On the side of a rotary unit a wiring block needs a front lid that carries the signal socket and keeps a 1 mm wire out. With x from the unit's axis and heights from its base, the block's front is 71 mm wide from 5.5 to 36 mm and 57 mm wide below that, has a room 46 mm wide from 5 to 28 mm, and M3 threads at x = ±30, heights 9.5 and 30.5. The socket, with an M16 × 1 thread 4 mm long and a 24 mm flange, sits at x = −10.5, height 18, and sees about 100 N when a plug is pushed in; two M4 screws with 7 mm heads, at x = ±31, height 18, hold the block and must stay reachable with the lid on. We build 150 a year, for indoor use.

The socket decides the thickness. Its thread is 4 mm long, so a 3 mm lid gives it three full turns of M16 × 1 and needs no nut behind. A plug pushed in with 100 N presses the flange against the lid, and loads neither the thread nor the M3 screws. Even if only the 8 mm of lid left beside the thread, within the flange's width, carried this across the 23 mm high room, it would see 100 × 23 / 4 = 575 N mm on 8 × 3² / 6 = 12 mm³, or 48 MPa. 6061-T6 yields at about 240 MPa, so strength is no issue.

The lid is milled from 6061-T6 flat bar. Its outline follows the block, with the narrower foot below 5.5 mm, so the joint is flush and the room is covered on all sides.

At each side a 9 mm wide notch, open to the edge, lets the 7 mm heads of the block's screws and their key pass. The block can then be taken off with its lid and socket still on. Four plain 3.4 mm holes take the lid's screws, whose heads lie on the face; at 3 mm a counterbore would leave nothing under them.

CAD program (FreeCAD, mm):

```python
"""Block lid."""

import math

import FreeCAD as App
import Part
from FreeCAD import Vector

REARWARD = Vector(0, 1, 0)
BLOCK_HALF, BLOCK_TOP, BLOCK_FACE, BLOCK_LID_T = 35.5, 36, -105, 3
BLOCK_FOOT_HALF, BLOCK_FOOT_H, BLOCK_NOTCH_X, BLOCK_NOTCH_R = 28.5, 5.5, 31, 4.5
BLOCK_SCREWS = [(x, z) for x in (-30, 30) for z in (9.5, 30.5)]
SOCKET_X = -10.5
SOCKET_Z = 18


def outline(y, corners):
    """A face whose square corners (x, z, radius) are rounded."""
    spots = [Vector(c[0], y, c[1]) for c in corners]
    bends = []
    for before, at, after, corner in zip(spots[-1:] + spots[:-1], spots, spots[1:] + spots[:1], corners):
        if len(corner) == 2:
            bends.append((at,))
        else:
            r = corner[2]
            u = (before - at).normalize()
            v = (after - at).normalize()
            bends.append((at + u * r, at + (u + v) * (r * (1 - math.sqrt(0.5))), at + v * r))
    edges = []
    for before, bend in zip(bends[-1:] + bends[:-1], bends):
        edges.append(Part.LineSegment(before[-1], bend[0]).toShape())
        if len(bend) == 3:
            edges.append(Part.Arc(*bend).toShape())
    return Part.Face(Part.Wire(edges))


def block_outline(y):
    right = [(BLOCK_FOOT_HALF, 0), (BLOCK_FOOT_HALF, BLOCK_FOOT_H, 3.2), (BLOCK_HALF, BLOCK_FOOT_H, 0.5), (BLOCK_HALF, BLOCK_TOP, 1)]
    return outline(y, right + [(-c[0], *c[1:]) for c in right[::-1]])


def block_notches(y):
    """The notches, open to the sides."""
    notches = []
    low, high = SOCKET_Z - BLOCK_NOTCH_R, SOCKET_Z + BLOCK_NOTCH_R
    for s in (-1, 1):
        inner, outer = s * BLOCK_NOTCH_X, s * (BLOCK_HALF + 2)
        a, b = Vector(outer, y, low), Vector(inner, y, low)
        c, d = Vector(inner, y, high), Vector(outer, y, high)
        tip = Vector(s * (BLOCK_NOTCH_X - BLOCK_NOTCH_R), y, SOCKET_Z)
        notches.append(Part.Face(Part.Wire([
            Part.LineSegment(a, b).toShape(),
            Part.Arc(b, tip, c).toShape(),
            Part.LineSegment(c, d).toShape(),
            Part.LineSegment(d, a).toShape()])))
    return notches


def hole(x, z, d):
    """The solid to subtract for a hole through the lid."""
    return Part.makeCylinder(d / 2, BLOCK_LID_T, Vector(x, BLOCK_FACE, z), REARWARD)


# lid screws
BLOCK_LID_HOLES = [hole(x, z, 3.4) for x, z in BLOCK_SCREWS]
# socket thread, at the thread's major diameter
BLOCK_LID_HOLES.append(hole(SOCKET_X, SOCKET_Z, 16))

part = block_outline(BLOCK_FACE).extrude(REARWARD * BLOCK_LID_T)
for notch in block_notches(BLOCK_FACE):
    part = part.cut(notch.extrude(REARWARD * BLOCK_LID_T))
for form in BLOCK_LID_HOLES:
    part = part.cut(form)

result = part.removeSplitter()
Part.show(result)
```
